Two stiff film panels, the floor and a side gusset of a robot's folding mouth, need a watertight hinge between them. It works in fresh water full of algae.

Zero is the keel corner where the fold starts; the fold runs 60 mm from there to the lip. Each panel is 0.3 thick, its edge stops 0.7 from the fold, and its wet face lies 0.9 behind the fold's axis. Over the first 13 mm a waterproof skin already does this job. From 13 to 17 mm the skin's rim laps the wet face of your piece, and its own dry face lies 0.6 behind the axis. On the gusset, a 4 mm screw head stands 8 mm from the fold, 57.5 mm along.

The panels' faces turn from 72° out of flat, mouth open, to 5°, mouth shut. The motor is weak, so the hinge must bend easily. Eight a year.

A hinge this soft has to be rubber, not a scored film. I use a natural latex strip 0.3 thick, laser-cut flat and bonded to the panels over a form at a fold of 56°. From there it folds 16° tighter and flattens by 51°. Latex sheet is already cured and takes no lasting fold from a warm form, so the strip bends from flat to the full 72° whenever the mouth opens. Round the 0.6 radius that strains its faces by 0.15/0.75, or 20%, and latex stretches several times its length. At a modulus of about 1.5 MPa, the strip's 46.5 mm resist with under 0.3 N mm, which suits the weak motor.

The strip lies on the panels' wet faces. Its inner radius of 0.6 about the fold's axis puts its dry face at 0.9, just where the panels are. Each leg is 4 wide: 0.7 stays free beside the fold to bend, and 3.3 is bonded. That keeps it clear of the screw head.

It starts square at 13, where the skin takes over, and the skin's rim then covers its first 4 mm. It ends at 59.5, just short of the lip, with both legs mitred at 25°.

The part in CadQuery (millimetres):

```python
"""Floor crease."""

from math import atan, cos, degrees, radians, sin, tan
import cadquery as cq

STERN = 1
STARBOARD = 1
PIVOT_X, KEEL_Z = 37, 2
MOUTH = 60  # side of the fold pattern's square
POSED = 34
CREASE_T, CREASE_R = 0.3, 0.6
CREASE_LAP = 4
CREASE_SHORT = 1.5
BOOT_REACH = 13
FEED_MODULE = 0.4
ARM_TEETH = 43
PIVOT_Y = FEED_MODULE * ARM_TEETH / 2


def polar(radius, angle, centre=(0, 0)):
    return centre[0] + radius * cos(radians(angle)), centre[1] + radius * sin(radians(angle))


def floor_angle(arm):
    """How far the gussets lift a mouth's floor at this arm angle."""
    return 90 - 2 * degrees(atan(cos(radians(arm))))


def fold(end, side, arm=POSED):
    """One corner of a mouth: its vertex, the directions of its creases, and the wet normals of its panels."""
    lift = radians(floor_angle(arm))
    along_arm = cq.Vector(end * cos(radians(arm)), side * sin(radians(arm)), 0)
    along_floor = cq.Vector(end * cos(lift), 0, sin(lift))
    across_gusset = along_arm + cq.Vector(0, 0, 1) - along_floor
    return {
        "vertex": cq.Vector(end * PIVOT_X, side * PIVOT_Y, KEEL_Z),
        "arm": along_arm,
        "floor": along_floor,
        "diagonal": (along_arm + cq.Vector(0, 0, 1)).normalized(),
        "wet cheek": along_arm.cross(cq.Vector(0, 0, 1)) * (end * side),
        "wet gusset": along_floor.cross(across_gusset) * (end * side),
        "wet floor": cq.Vector(-end * sin(lift), 0, cos(lift)),
    }


def fold_angle(first, second, arm=POSED):
    corner = fold(STERN, STARBOARD, arm)
    return degrees(corner[first].getAngle(corner[second]))


def crease(length, lap, angle, mitre, radius, back):
    """A latex strip folded about X, wet side up, square at the skin (the boot) and mitred at the lip. The fold's centre lies back from the axis by back."""
    centre = cq.Vector(0, 0, -back)
    inward = 1 if angle > 0 else -1
    half, end = abs(angle) / 2, length - CREASE_SHORT
    inner, outer = (
        [polar(r, -90 * inward + a, (0, -back)) for a in (-half, 0, half)]
        for r in (radius, radius + CREASE_T)
    )
    strip = (
        cq.Workplane("YZ")
        .workplane(offset=BOOT_REACH)
        .moveTo(*inner[0])
        .threePointArc(inner[1], inner[2])
        .lineTo(*outer[2])
        .threePointArc(outer[1], outer[0])
        .close()
        .extrude(end - BOOT_REACH)
    )
    for way in (-1, 1):
        normal = cq.Vector(0, -way * sin(radians(half)), inward * cos(radians(half)))
        leg = cq.Plane(origin=centre - normal * radius, xDir=(1, 0, 0), normal=normal * -1)
        out = -way * inward
        points = [(BOOT_REACH, 0), (end, 0), (end - lap / tan(radians(mitre)), out * lap), (BOOT_REACH, out * lap)]
        strip = strip.union(cq.Workplane(leg).polyline(points).close().extrude(CREASE_T))
    return strip


FLOOR_CREASE = (MOUTH + 1, CREASE_LAP, fold_angle("wet gusset", "wet floor"), 25, CREASE_R, 0)

result = crease(*FLOOR_CREASE)
```
